- Front support of a prosthetic palm: ties the wrist plate to the knuckle block and carries the thumb. Datum: top of the wrist plate on the forearm axis; x to the thumb, y to the back of the hand, z to the fingers.
- Wrist plate: two M3 screws from below at (-6, -9.5) and (14, -9.5).
- Knuckle block: a pocket from x -10 to 22.8, back face at y -10, roof at z 78.3; M2.5 threads at x 1 and 19.5, z 75.
- Finger drives behind it reach forward to y -9.5. The rubber skin's inside is at y -13.8 near the knuckles, where a stud on it presses into a 2.5 mm hole at x 10, z 76.
- Thumb bracket: swings 68 degrees between two stops on a 4 mm upright shaft at (16, -20.7). Its arms leave 9.1 mm, centred on z 18.5. A 4 mm thick detent cam sits round the shaft at that height; an M2 countersunk screw from behind holds its flat back at y -15.2.
- Loads: 500 N down from the knuckles; 40 N on the thumb pad, 102 mm from the shaft's middle.
- 400 a year.

There are only about 4 mm between drives and skin, so the frame is a 3 mm plate, milled from 7075. Its head bears on the pocket's roof, which keeps the 500 N off the two countersunk screws. Windows leave two legs of 6 × 3 mm: 500 / 36 = 14 MPa. The lowest window is narrower, so the plate stays solid behind the thumb. The foot thickens to 7 mm for the M3 threads.

The thumb swings on a lug 9 mm wide and 9 mm high, slotted in the middle for the cam. Its two halves are 6.5 mm apart between centres, so 40 N × 102 mm puts about 625 N on each. At the root, 5.5 mm behind the shaft, that bends them to 104 MPa, well inside 7075.

The lug's pad is one swing stop; an M4 thread beside it takes a set screw as the other, so the angle can be adjusted.

The model, in build123d:

```python
"""Palm frame."""

import math
from functools import cache
from build123d import *

LEAD_IN = 0.3                          # chamfer at the mouth of the hole for the skin's stud
PALM_BASE = 34
FRAME_FEET = [(-6, -9.5), (14, -9.5)]
GAITER_STUDS = [(-14.5, 108.4), (10, 110)]
STUD_HOLE = (2.5, 3)
FRAME_FRONT, FRAME_BACK, FRAME_SCREWS = -13, -10, [(1, 109), (19.5, 109)]
FRAME_SIDES, FRAME_TOP = (-10, 22.8), 112.3      # its head lies in a pocket of the knuckle block and bears on the pocket's roof
THUMB_PLAY = 0.015
SWING_AXIS = (16, -20.7)
SWING_LUG = (48, 57)
SWING_LUG_R = 4.5
SWING_STOP = 5.5
CAM_R = 6
CAM_T = 4
TO_FRONT = Rot(90, 0, 0)
TO_BACK = Rot(-90, 0, 0)
DETENT_Z = sum(SWING_LUG) / 2
STUD_PLACES = [Pos(x, FRAME_FRONT, z) * TO_FRONT for x, z in GAITER_STUDS]


def outline(corners):
    """A flat face through corners (u, v) or (u, v, radius)."""
    spots, runs = [Vector(*c[:2]) for c in corners], []
    for k, corner in enumerate(corners):
        here = spots[k]
        back, on = (spots[k - 1] - here).normalized(), (spots[(k + 1) % len(spots)] - here).normalized()
        radius, half = corner[2] if len(corner) > 2 else 0, math.radians(back.get_angle(on)) / 2
        leg, crown = radius / math.tan(half), radius / math.sin(half) - radius
        runs.append([here + back * leg, here + (back + on).normalized() * crown, here + on * leg] if radius else [here])
    edges = []
    for before, run in zip(runs[-1:] + runs, runs):
        edges += [Edge.make_line(before[-1], run[0])] + ([Edge.make_three_point_arc(*run)] if len(run) > 1 else [])
    face = Face(Wire(edges))
    return face if face.normal_at().Z > 0 else -face


def front_prism(corners, front=-60, back=60):
    """An outline in (x, z) between two values of y."""
    return Solid.extrude(Plane.XZ.offset(-front) * outline(corners), (0, back - front, 0))


def turned(corners):
    """An outline in (radius, z), turned about z."""
    return Solid.revolve(Plane.XZ * outline(corners), 360, Axis.Z)


def rod(d, z0, z1, at=(0, 0)):
    return Solid.make_cylinder(d / 2, z1 - z0, Plane((*at, z0)))


def drilled(d, depth):
    """A hole in the face z = 0 with its lead-in and the drill's point."""
    return turned([(0, 0), (d / 2 + LEAD_IN, 0), (d / 2, -LEAD_IN), (d / 2, -depth), (0, -depth - 0.3 * d)])


def countersink(d):
    """The seat of an ISO 10642 head whose top is z = 0, open above."""
    return turned([(0, 1), (1.12 * d + 1, 1), (0, -1.12 * d)])


STOP_SCREW = (SWING_AXIS[0] - 4.2, SWING_LUG[0] - 2.2)
CAM_SCREW = Pos(SWING_AXIS[0], FRAME_BACK, DETENT_Z) * TO_BACK


@cache
def make_palm_frame(holes=True):
    """Joins wrist plate and knuckle block in front of the drives and carries the thumb.
    Here the top of the wrist plate is z = 34, so every z is 34 more than in the brief; x and y are the same."""
    (x, y), (left, right) = SWING_AXIS, FRAME_SIDES
    with BuildPart() as frame:
        add(front_prism([(left, PALM_BASE), (18, PALM_BASE), (19.5, 43), (19.5, 100, 4), (right, 106, 3), (right, FRAME_TOP, 2.3), (left, FRAME_TOP, 2.3)], FRAME_FRONT, FRAME_BACK))
        add(front_prism([(left, PALM_BASE), (18, PALM_BASE), (19.5, 43), (left, 43)], FRAME_BACK, -6))
        add(front_prism([(x - 8, SWING_LUG[0] - 6), (19, SWING_LUG[0] - 6), (x + 5, SWING_LUG[0] - 2), (x + 5, SWING_LUG[1] + 3.5), (19.5, SWING_LUG[1] + 6),
                         (x - 8, SWING_LUG[1] + 6)], y + SWING_STOP, FRAME_FRONT))
        with BuildSketch(Plane((x, y, SWING_LUG[0]))):
            Circle(SWING_LUG_R)
            Rectangle(2 * SWING_LUG_R, SWING_STOP, align=(Align.CENTER, Align.MIN))
        extrude(amount=SWING_LUG[1] - SWING_LUG[0])
        with Locations((x, y, DETENT_Z)):      # slot for the detent's cam
            Box(2 * CAM_R, 2 * SWING_STOP, CAM_T + 0.1, mode=Mode.SUBTRACT)
        for window in ([(-4, 43.5), (4.5, 43.5), (4.5, 61), (-4, 61)], [(-4, 67), (13.5, 67), (13.5, 82), (-4, 82)], [(-4, 87), (13.5, 87), (13.5, 102), (-4, 102)]):
            add(front_prism([(*corner, 3.5) for corner in window]), mode=Mode.SUBTRACT)
        if holes:
            add([CAM_SCREW * rod(2.2, -6, 0), CAM_SCREW * countersink(2), STUD_PLACES[1] * drilled(*STUD_HOLE)], mode=Mode.SUBTRACT)
            add([rod(4 + THUMB_PLAY, *SWING_LUG, SWING_AXIS)] + [rod(3, PALM_BASE, PALM_BASE + 7, at) for at in FRAME_FEET], mode=Mode.SUBTRACT)
            with Locations([Pos(sx, FRAME_FRONT, z) * TO_FRONT for sx, z in FRAME_SCREWS]):
                add([rod(2.7, -4, 0), countersink(2.5)], mode=Mode.SUBTRACT)
            with Locations(Pos(STOP_SCREW[0], y + SWING_STOP, STOP_SCREW[1]) * TO_BACK):
                add(rod(4, 0, 6), mode=Mode.SUBTRACT)
    return frame.part


result = make_palm_frame()
```
